- Needed: the front support for two steel pins in a toy's wing drive, which also stops two links from sliding off their cranks.
- Datum: wing pivot; x right, y up, z aft, in mm.
- Wing pivot pin, 1.2 across, ends at (0, 0, −4.2). It brings 10 N up and down, up to 18 times a second.
- Gear pin, 1.0 across, ends at (−1.55, −19.49, −4.1).
- The frame offers two faces at z −3.1, with holes 1.12 across and 3 deep at (0, −8.6) and (3.5, −21.9).
- Links fill z −4 to −3. Their 3 mm eyes ride on studs that circle at 1.2 radius about (±5.4, −14). Each stud ends at z −4 with a moulding mark in its middle.
- Crank gears turn behind z −2.9.
- A pouch cell reaches back to z −5.4 ahead of the gear pin; steel must not touch it.
- Greased bearings lie all round, so no glue. 100,000 a year.

With glue ruled out, I mould the stay in nylon with two dowels of its own, 1.2 mm across and 2.5 mm long. They press 0.08 mm tight into the frame's holes.

A strip 2.2 mm wide and 1.1 mm thick runs from pin to dowel to pin to dowel. The 10 N pull gives 10 / 2.4 = about 4 MPa in it, and 10 / 1.13 = about 9 MPa of shear if one dowel takes it all, low enough for a load that reverses all the time. The strip passes between the links and clears the left eye by about 0.8 mm. Both pins sit in 3 mm eyes.

A cross bar, 1.2 mm thick, lies 0.2 mm in front of the links and spans both crank circles, so no eye can leave its stud. The marks on the stud ends would scrape it, so a ring groove 1.2 mm wide and 0.4 mm deep follows each one. The land inside the ring still meets the eye. A 0.5 mm cap closes the gear pin's hole and keeps its tip off the cell.

The part in build123d (millimetres):

```python
"""Front stay. It is pressed home on the frame's two posts, and carries the front ends of the hub pin and the compound gear's axle."""

import itertools
import math
from build123d import *

MODULE = 0.3
PINION_TEETH = 8
CRANK_TEETH = 36
PINION_SHIFT = 0.35
CRANK_Y = MODULE * CRANK_TEETH / 2
CRANK_Z = -14
CRANK_R = 1.2
COMPOUND_ANGLE = -55
PIN_D = 1
AXLE_D = 1.2
PRESS = 0.02
PRESS_BORE = PIN_D - PRESS
AXLE_SEAT = AXLE_D - PRESS
STAY_Z = (-4.2, -3.1)
STAY_W = 2.2
STAY_FOOT = (3.5, -21.9)
DOWEL_D = 1.2
DOWEL_L = 2.5
GUARD_T = 1.2
GATE_GROOVE_W, GATE_GROOVE_DEPTH = 1.2, 0.4  # in the stay's guard, for the gate mark on the end of each crank's stud
HUB_R = 1.5
SPINE_Z = -8.6
sin, cos, tan = (lambda a, f=f: f(math.radians(a)) for f in (math.sin, math.cos, math.tan))


def polar(radius, angle, about=(0, 0)):
    return about[0] + radius * cos(angle), about[1] + radius * sin(angle)


def bearing(a, b):
    return math.degrees(math.atan2(b[1] - a[1], b[0] - a[0]))


LEFT_CRANK, RIGHT_CRANK = (-CRANK_Y, CRANK_Z), (CRANK_Y, CRANK_Z)
COMPOUND = polar(MODULE * ((CRANK_TEETH + PINION_TEETH) / 2 + PINION_SHIFT), COMPOUND_ANGLE, LEFT_CRANK)
SPINE_SOCKET = (0, SPINE_Z)
UP = (Align.CENTER, Align.CENTER, Align.MIN)


def prism(sketch, z0, z1, draft=0, mode=Mode.ADD):
    """Extrudes an outline drawn on XY from z0 to z1; it narrows by the draft on its way."""
    faces = [Pos(0, 0, z0) * (f if f.normal_at().Z * (z1 - z0) > 0 else -f) for f in sketch.faces()]
    return extrude(faces, amount=abs(z1 - z0), taper=draft, mode=mode)


def boss(d, z0, z1, at=(0, 0), draft=0, mode=Mode.ADD):
    """A round post or hole, d across at z0."""
    ends = [d / 2, d / 2 - abs(z1 - z0) * tan(draft)][:: 1 if z1 > z0 else -1]
    with Locations((*at, min(z0, z1))):
        return Cone(*ends, abs(z1 - z0), align=UP, mode=mode) if draft else Cylinder(d / 2, abs(z1 - z0), align=UP, mode=mode)


def lead_in(d, z, way, at=(0, 0), size=0.15):
    """The chamfer at the mouth of a bore that runs from z toward way."""
    boss(d + 2 * size, z, z + way * size, at, 45, Mode.SUBTRACT)


def oblong(a, b, width):
    """A bar with round ends from a to b."""
    with BuildSketch() as bar:
        with Locations(Pos((a[0] + b[0]) / 2, (a[1] + b[1]) / 2) * Rot(0, 0, bearing(a, b))):
            SlotCenterToCenter(math.dist(a, b), width)
    return bar.sketch


def gate_grooves():
    """The path of each crank's stud across the guard; the land in its middle still bears on the link's eye."""
    with BuildPart() as grooves:
        with BuildSketch(Plane.XY.offset(STAY_Z[0])):
            with Locations(LEFT_CRANK, RIGHT_CRANK):
                Circle(CRANK_R + GATE_GROOVE_W / 2)
                Circle(CRANK_R - GATE_GROOVE_W / 2, mode=Mode.SUBTRACT)
        extrude(amount=-GATE_GROOVE_DEPTH)
    return grooves.part


front, back = STAY_Z
with BuildPart() as stay:
    for a, b in itertools.pairwise(((0, 0), SPINE_SOCKET, COMPOUND, STAY_FOOT)):
        prism(oblong(a, b, STAY_W), front, back)
    prism(oblong((-CRANK_Y - CRANK_R, CRANK_Z), (CRANK_Y + CRANK_R, CRANK_Z), STAY_W), front, front - GUARD_T)  # keeps the links on their studs
    add(gate_grooves(), mode=Mode.SUBTRACT)
    for at in (SPINE_SOCKET, STAY_FOOT):
        boss(DOWEL_D, back, back + DOWEL_L, at)
    chamfer(stay.edges().group_by(Axis.Z)[-1], 0.15)
    for at, bore in (((0, 0), AXLE_SEAT), (COMPOUND, PRESS_BORE)):
        boss(2 * HUB_R, front, back, at)
        boss(bore, front, back, at, mode=Mode.SUBTRACT)
        lead_in(bore, back, -1, at, 0.1)
    boss(2 * HUB_R, front, front - 0.5, COMPOUND, 20)  # keeps the axle's tip off the cell

result = stay.part
```
